- Two of these hold the ends of a door stay: one on a cabinet door, one on the cabinet's frame. One design should serve both, so 1200 are needed a year.
- Datum: the stay's upright pin axis, and the level plane on which the stay slides.
- The stay is a flat strip 24 wide with a rounded end. It swings on a shoulder screw of 10 mm whose M6 end passes down through the bracket to a nut.
- The upright wall to fix to is 15.5 from the pin axis. On the door it is 1.52 mm steel sheet.
- On the frame it is 2.66 mm steel, and its flat runs from 6.5 to 26 below the level plane.
- Load: the open door pushed against its stop with 50 N at its edge, 700 from the hinge. The stay acts 109 from the hinge, so it pulls with 320 N.
- Indoors, painted with its neighbours.

An angle does it: one leg level under the stay, one down the wall. I cut it from 3.04 mm S235, fold it once and weld it on before powder coating.

Both legs are 25 wide. The upright one ends 25 below the stay's plane, just inside the frame's flat. The hole is 6.6 for the M6 end, 15.5 from the wall, so the 24 mm stay turns with 3.5 to spare. That leaves 6.2 mm of steel outside the hole.

The length of 200 is for the thin door sheet: 320 N spread along it is 1.6 N per mm. With the hole at mid-length, the same piece fits at both places.

The part in build123d (millimetres):

```python
"""Stay bracket. The stay slides on z = 0; its pin axis is at x = 0, y = 3, and the wall at y = -12.5."""

from build123d import *

T_PLATE = 3.04
CORNER_GAP, PUNCH_ROOM = 0.25, 70
CLEAR = {3: 3.4, 4: 4.5, 5: 5.5, 6: 6.6, 8: 9, 12: 13}
STAY_BRACKET_LENGTH, STAY_BRACKET_LEG, STAY_STAND = 200, 25, 15.5
CUT = Mode.SUBTRACT


def block(x0, x1, y0, y1, z0, z1, mode=Mode.ADD):
    with Locations(((x0 + x1) / 2, (y0 + y1) / 2, (z0 + z1) / 2)):
        Box(abs(x1 - x0), abs(y1 - y0), abs(z1 - z0), mode=mode)


def boss(diameter, start, end, at=((0, 0),), plane=Plane.XY, mode=Mode.ADD):
    with BuildSketch(plane.offset(start)) as outline:
        with Locations(*at):
            Circle(diameter / 2)
    extrude(outline.sketch, end - start, dir=plane.z_dir, mode=mode)


def holes(diameter, start, end, at=((0, 0),), plane=Plane.XY):
    boss(diameter, start, end, at, plane, CUT)


def prism(points, start, end, plane=Plane.XY, mode=Mode.ADD, radius=0):
    with BuildSketch(plane.offset(start)) as outline:
        Polygon(*points, align=None)
        if radius:
            fillet(outline.vertices(), radius)
    extrude(outline.sketch, end - start, dir=plane.z_dir, mode=mode)


def flange(start, end, out, up, height, t, radius=None, ears=(0, 0), mitres=(False, False)):
    """A square fold. start and end lie on its outside corner; the sheet arrives along out and leaves along up.
    ears lengthen the flat past the bend to close a corner; mitres cut it back at 45 degrees."""
    start, end, out, up = Vector(start), Vector(end), Vector(out), Vector(up)
    outer, along, length = (radius or t) + t, (end - start).normalized(), (end - start).length
    with BuildSketch(Plane(start + (up - out) * outer, out, up.cross(out))) as bend:
        Circle(outer)
        Circle(outer - t, mode=CUT)
        Rectangle(2 * outer, 2 * outer, align=Align.MIN, mode=Mode.INTERSECT)
    extrude(bend.sketch, length, dir=along)
    flat, face = height - outer, Plane(start + up * outer, along, along.cross(up))
    outline = [(-ears[0], 0), (length + ears[1], 0), (length + ears[1] - flat * mitres[1], flat), (flat * mitres[0] - ears[0], flat)]
    prism(outline, 0, -t * face.z_dir.dot(out), face)


def pan(width, height, t, folds, way=-1, radius=None, closed=False, lips=(0, 0, 0, 0), trims=((0, 0),) * 4):
    """A sheet with its outer face on z = 0, folded toward way at its left, right, lower and upper edge.
    lips are returns on the folds, the left and right one short to let the punch in; trims shorten a fold at its two ends."""
    outer = (radius or t) + t
    x0, x1, y0, y1 = (side * (size / 2 - outer * bool(fold)) for side, size, fold in zip((-1, 1, -1, 1), (width, width, height, height), folds))
    block(x0, x1, y0, y1, 0, way * t)
    sides = [(Vector(x, y0), Vector(x, y1), Vector(x, 0).normalized()) for x in (-width / 2, width / 2)]
    sides += [(Vector(x0, y), Vector(x1, y), Vector(0, y).normalized()) for y in (-height / 2, height / 2)]
    up = Vector(0, 0, way)
    for k, ((start, end, out), fold, lip, trim) in enumerate(zip(sides, folds, lips, trims)):
        along = (end - start).normalized()
        ear = closed * (outer if k < 2 else outer - t - CORNER_GAP)
        if fold:
            flange(start + along * trim[0], end - along * trim[1], out, up, fold - outer * bool(lip), t, radius, (ear, ear))
        if lip:
            short = PUNCH_ROOM * (k < 2)
            flange(start + up * fold + along * short, end + up * fold - along * short, up, -out, lip, t, radius)
            for side in (-1, 1) if short else ():  # beside a short lip the fold runs straight on to its full height
                block(start.X, start.X - out.X * t, side * (y1 + ear), side * (y1 - short + t), way * (fold - outer), way * fold)


with BuildPart() as bracket:
    pan(STAY_BRACKET_LENGTH, STAY_BRACKET_LEG, T_PLATE, (0, 0, STAY_BRACKET_LEG, 0))
    holes(CLEAR[6], -T_PLATE, 0, [(0, STAY_STAND - STAY_BRACKET_LEG / 2)])

result = bracket.part
```
